The motor of a micro servo drives its gear train through this pinion. Measure from the pinion's underside, along the motor's axis.

The shaft is 0.8 mm in diameter and ends at 1.75 mm. From 0.05 to 1.45 mm it has a straight knurl, 0.88 mm over the crests. The motor's nose ends 0.15 mm below the datum. Pinion and motor enter together from below through a 3.02 mm hole whose upper edge is at 0.3 mm.

The mating wheel is dropped in later from above. It has 43 teeth of module 0.2, pressure angle 25°, profile shift -0.65, at 5.1 mm centres, and spans 0.5 to 1.3 mm. The reduction is 43:8. Another wheel passes over the pinion, with its underside at 2.7 mm.

Torque is 0.75 mN·m at stall; speed reaches about 19,000 rpm. The train is greased and works in humid air. We need 300,000 a year.

Eight teeth at module 0.2 give a working radius of 0.8 mm, so stall puts only 0.75 / 0.8 = 0.94 N on a tooth. Holding the shaft matters more. The bore is 0.79 mm, so the knurl's crests bite 0.045 mm a side, and only 0.2 mm of plastic is left between a crest and the tooth root. Nylon stretches over that without splitting. Its swelling in damp air, about 1.5%, is 0.01 mm on the bore and 0.03 mm on the 2.16 mm tip diameter. In the mesh it takes 0.015 x 2 x 0.8 x tan 25° = 0.011 mm of the 0.02 mm backlash, so the teeth still run free.

A profile shift of +0.65 thickens the roots and balances the wheel's -0.65 at 5.1 mm centres.

The teeth keep full size up to 1.5 mm, past the wheel's top at 1.3. The last 0.3 mm tapers to 80%, so the wheel drops into mesh. The 2.2 mm hub at the bottom, 0.3 mm high, takes the mould gate on its rim, inside the hole, where a stub touches nothing.

CAD program (build123d, mm):

```python
"""Motor pinion."""

import math
from collections import namedtuple
from build123d import *

LEAD_IN, LEAD_IN_L = 0.15, 0.3  # taper of a bore's mouth, across and along; this bore has half of each, and the tooth ends taper over the full length
Teeth = namedtuple("Teeth", "count module angle shift tip foot root phase", defaults=[0])
BACKLASH = 0.02  # on true centres; under load the bearing play doubles it
MOTOR_PINION = Teeth(8, 0.2, 25, 0.65, 1.08, 0.73, 0.64, phase=0.5)
NOSE_SCALE = 0.8  # each pinion tapers to this at its top, so that the next wheel drops into mesh
PINION_HUB_D, PINION_HUB_H, PINION_FACE, PINION_BORE = 2.2, 0.3, 1.5, 0.79
UP = (0, 0, 1)
ON_BASE = (Align.CENTER, Align.CENTER, Align.MIN)


def polar(r, degrees):
    return r * math.cos(math.radians(degrees)), r * math.sin(math.radians(degrees))


def level(z):
    return Plane.XY.offset(z)


def from_below(x, y, z):
    return Location((x, y, z), (180, 0, 0))


def lead_in_hole(d, depth, mouth=LEAD_IN, flare=0.0):
    """A cored hole with a tapered mouth, running down from the origin; flare is its draft."""
    with BuildPart(mode=Mode.PRIVATE) as hole:
        with BuildSketch(Plane.XZ):
            Polygon((0, 0), (0, -depth), (d / 2, -depth), (d / 2 + flare, -mouth * LEAD_IN_L / LEAD_IN), (d / 2 + flare + mouth, 0), align=None)
        revolve(axis=Axis.Z)
    return hole.part


def all_round(tooth, count, phase=0):
    return Face(Wire([edge.rotate(Axis.Z, (k + phase) * 360 / count) for k in range(count) for edge in tooth.edges()]))


def gear_outline(teeth):
    """Involute spur teeth with rounded roots, the first of them phase pitches on from +X."""
    alpha = math.radians(teeth.angle)
    pitch = teeth.module * teeth.count / 2
    base = pitch * math.cos(alpha)
    thickness = teeth.module * (math.pi / 2 + 2 * teeth.shift * math.tan(alpha)) - BACKLASH / 2

    def half_angle(r):
        roll = math.acos(base / r)
        return math.degrees(thickness / (2 * pitch) + math.tan(alpha) - alpha - math.tan(roll) + roll)

    radii = [teeth.foot + (teeth.tip - teeth.foot) * (k / 4) ** 1.5 for k in range(5)]
    step = 360 / teeth.count
    rise, fall = ([polar(r, side * half_angle(r)) for r in radii] for side in (-1, 1))
    with BuildLine(mode=Mode.PRIVATE) as tooth:
        Spline(*rise)
        Line(rise[-1], fall[-1])
        Spline(*fall[::-1])
        ThreePointArc(fall[0], polar(teeth.root, step / 2), polar(teeth.foot, step - half_angle(teeth.foot)))
    return all_round(tooth, teeth.count, teeth.phase)


def pinion_teeth(teeth, height):
    """A pinion whose top end is a lead-in."""
    outline = gear_outline(teeth)
    with BuildPart(mode=Mode.PRIVATE) as pinion:
        extrude(outline, height - LEAD_IN_L, dir=UP)
        loft([level(height - LEAD_IN_L) * outline, level(height) * outline.scale(NOSE_SCALE, about=(0, 0, 0))], ruled=True)
    return pinion.part


with BuildPart() as pinion:
    Cylinder(PINION_HUB_D / 2, PINION_HUB_H, align=ON_BASE)
    add(pinion_teeth(MOTOR_PINION, PINION_HUB_H + PINION_FACE))
    with Locations(from_below(0, 0, 0)):
        add(lead_in_hole(PINION_BORE, PINION_HUB_H + PINION_FACE, LEAD_IN / 2), mode=Mode.SUBTRACT)

result = pinion.part
```
